The moving plate of a pallet truck's lift joins two forks to the guide rails. Widths are from the middle plane, heights from the floor with the lift up; the stroke is 60 mm.

- Behind: four rail blocks at widths ±72, heights 162 and 288, M4 threads at 26 × 26. Nut bracket at the middle, height 178, M6 threads at 34 × 22.
- In front: fork heels centred at ±193, 8 mm thick. Each has M8 points 28 and 80 either side of its centre at height 158 and one at width 86, height 94, and dowels 54 either side at 158.
- Pallet stops, M8: ±38, 155. One M12 sensor: -193, 157.
- Fixed legs, 160 wide, centred at ±193, tops at 74.
- The covers' opening is ±292 wide and 203 high. No gap may open above the plate at any point of the stroke.
- Toes need 120 × 50 mm between the lowered forks.
- Room: 28 mm between posts and cover.
- Worst load: 1.0 kN on one fork, 339 mm ahead.
- 200 a year.

The forks take their alignment from the rail blocks through this plate, so it is milled from 6061 and faced on both sides, and nothing is welded to it.

Each fork twists the plate with 1.0 kN × 339 mm = 340 N m. At 18 mm thick, the weakest strip, 127 mm high above the leg, sees about 25 MPa in shear. Stiffness is what sets the thickness: it goes with the cube, so a 12 mm plate would twist 3.4 times as far and the fork tips would drop with it.

Two arches 174 mm wide pass over the legs. The shoulders reach height 266: the opening's 203, the 60 mm stroke and 3 mm of overlap. The sides reach 294, 2 mm past the opening's. A middle cut-out 120 mm wide leaves 50 mm for toes when lowered.

Screws to the rail blocks and nut bracket are sunk from the front, so the cover stays clear. The forks' M8 threads and dowel holes are made in a jig.

CAD program (build123d, mm):

```python
"""Carriage plate. Faced on both sides, and never welded. It straddles the legs, and closes the covers' opening from within."""

from build123d import *

SIDES = (-1, 1)  # right, left
UP = (0, 0, 1)
AHEAD = (1, 0, 0)
CLEARANCE = {3: 3.4, 4: 4.5, 5: 5.5, 6: 6.6, 8: 9}  # screw holes
MOUTH_Z = 203
FRAME_T = 3
FORK_Y = 193
FORK_W = 180
FORK_H = 70
FORK_Z = 142
STROKE = 60
FORK_UNDER = FORK_Z - FRAME_T
FORK_LOW = FORK_Z - FORK_H
LEG_Z = 74
PAD_T = FORK_UNDER - STROKE - LEG_Z
POST_X = -50
POST_D = 40
BULKHEAD_X = POST_X - POST_D / 2
DOWEL_D = 8
DOWEL_DEPTH = 10
MAST_T = 19
SHIM_T = 1
MAST_X = BULKHEAD_X + SHIM_T
RAIL_Y = 72
RAIL_H = 28
RUNNER_PITCH = 26
RUNNER_Z = (162, 288)
RAIL_X = MAST_X + MAST_T
SEAT_Z = 204
ARM_TOP = SEAT_Z - PAD_T
NUT_BLOCK_H = 42
NUT_BLOCK_PITCH = (34, 22)
CARRIAGE_X, CARRIAGE_T, CARRIAGE_R = RAIL_X + RAIL_H, 18, 6.5
FACE_X = CARRIAGE_X + CARRIAGE_T
CARRIAGE_HALF, CARRIAGE_SHOULDER_Z, CARRIAGE_TOP_HALF, CARRIAGE_Z = 294, MOUTH_Z + STROKE + 3, 92, 308
TOE_HALF, TOE_Z = 60, 50 + STROKE  # room for toes between the lowered forks
RUNNER_SINK, NUT_BLOCK_SINK, SENSOR_HOLE = 6.5, 9, 12.5
HEEL_ROW_Z = 158
HEEL_SCREWS = [(y, HEEL_ROW_Z) for y in (-80, -28, 28, 80)] + [(-107, 94)]  # from the left fork's middle
HEEL_DOWELS = [(y, HEEL_ROW_Z) for y in (-54, 54)]
PALLET_SENSOR = (-FORK_Y, 157)
PALLET_BUFFER = (38, 155)


def at(point, axis=UP, x_dir=None):
    """A place whose z runs along axis."""
    return Location(Plane(point, x_dir=x_dir, z_dir=axis))


def grid(a, b):
    """The four corners of a rectangle about the origin."""
    return [(i * a / 2, j * b / 2) for i in SIDES for j in SIDES]


def both_sides(half):
    """An outline in y and z that is symmetric about y = 0."""
    return half + [(-y, z) for y, z in half[::-1]]


def outline(corners, r=0, inside=0):
    """A polygon with rounded corners, whichever way round it is listed; its hollow corners may have a radius of their own."""
    if sum(a[0] * b[1] - b[0] * a[1] for a, b in zip(corners, corners[1:] + corners[:1])) < 0:
        corners = corners[::-1]
    points = [Vector(*c) for c in corners]
    hollow = [b for a, b, c in zip(points[-1:] + points, points, points[1:] + points[:1]) if inside and (b - a).cross(c - b).Z < 0]
    with BuildSketch() as shape:
        Polygon(*corners, align=None)
        for radius, group in ((inside, hollow), (r, [p for p in points if p not in hollow])):
            if radius and group:
                fillet([shape.vertices().sort_by_distance(p)[0] for p in group], radius)
    return shape.sketch


def turned(profile):
    """A body about z from its half section, as (diameter, z)."""
    with BuildPart() as body:
        with BuildSketch(Plane.XZ):
            add(outline([(d / 2, z) for d, z in profile]))
        revolve(axis=Axis.Z)
    return body.part


def blind_hole(d, depth):
    """A drilled hole below z = 0 with its point."""
    return turned([(0, 0), (d, 0), (d, -depth), (0, -depth - 0.18 * d)])


RUNNER_SCREWS = [(s * RAIL_Y + y, z0 + z) for s in SIDES for z0 in RUNNER_Z for y, z in grid(RUNNER_PITCH, RUNNER_PITCH)]
NUT_BLOCK_SCREWS = [(y, ARM_TOP - NUT_BLOCK_H / 2 + z) for y, z in grid(*NUT_BLOCK_PITCH)]
FORK_SCREWS, FORK_DOWELS = [[(s * (FORK_Y + y), z) for s in SIDES for y, z in holes] for holes in (HEEL_SCREWS, HEEL_DOWELS)]


def carriage_outline():
    inner, outer = FORK_Y - FORK_W / 2 + FRAME_T, FORK_Y + FORK_W / 2 - FRAME_T
    return outline(both_sides([(TOE_HALF, TOE_Z), (TOE_HALF, FORK_LOW), (inner, FORK_LOW), (inner, FORK_UNDER), (outer, FORK_UNDER), (outer, FORK_LOW),
                               (CARRIAGE_HALF, FORK_LOW), (CARRIAGE_HALF, CARRIAGE_SHOULDER_Z), (CARRIAGE_TOP_HALF, CARRIAGE_SHOULDER_Z),
                               (CARRIAGE_TOP_HALF, CARRIAGE_Z)]), 3, CARRIAGE_R)


with BuildPart() as plate:
    with BuildSketch(Plane.YZ.offset(CARRIAGE_X)):
        add(carriage_outline())
        with Locations(*FORK_SCREWS):
            Circle(8 / 2, mode=Mode.SUBTRACT)
        with Locations(*both_sides([PALLET_BUFFER])):
            Circle(CLEARANCE[8] / 2, mode=Mode.SUBTRACT)
        with Locations(PALLET_SENSOR):
            Circle(SENSOR_HOLE / 2, mode=Mode.SUBTRACT)
    extrude(amount=CARRIAGE_T)
    with Locations(*[at((FACE_X, y, z), AHEAD) for y, z in RUNNER_SCREWS]):
        CounterBoreHole(CLEARANCE[4] / 2, 4, RUNNER_SINK, CARRIAGE_T)
    with Locations(*[at((FACE_X, y, z), AHEAD) for y, z in NUT_BLOCK_SCREWS]):
        CounterBoreHole(CLEARANCE[6] / 2, 5.5, NUT_BLOCK_SINK, CARRIAGE_T)
    with Locations(*[at((FACE_X, y, z), AHEAD) for y, z in FORK_DOWELS]):
        add(blind_hole(DOWEL_D, DOWEL_DEPTH + 1), mode=Mode.SUBTRACT)

result = plate.part
```
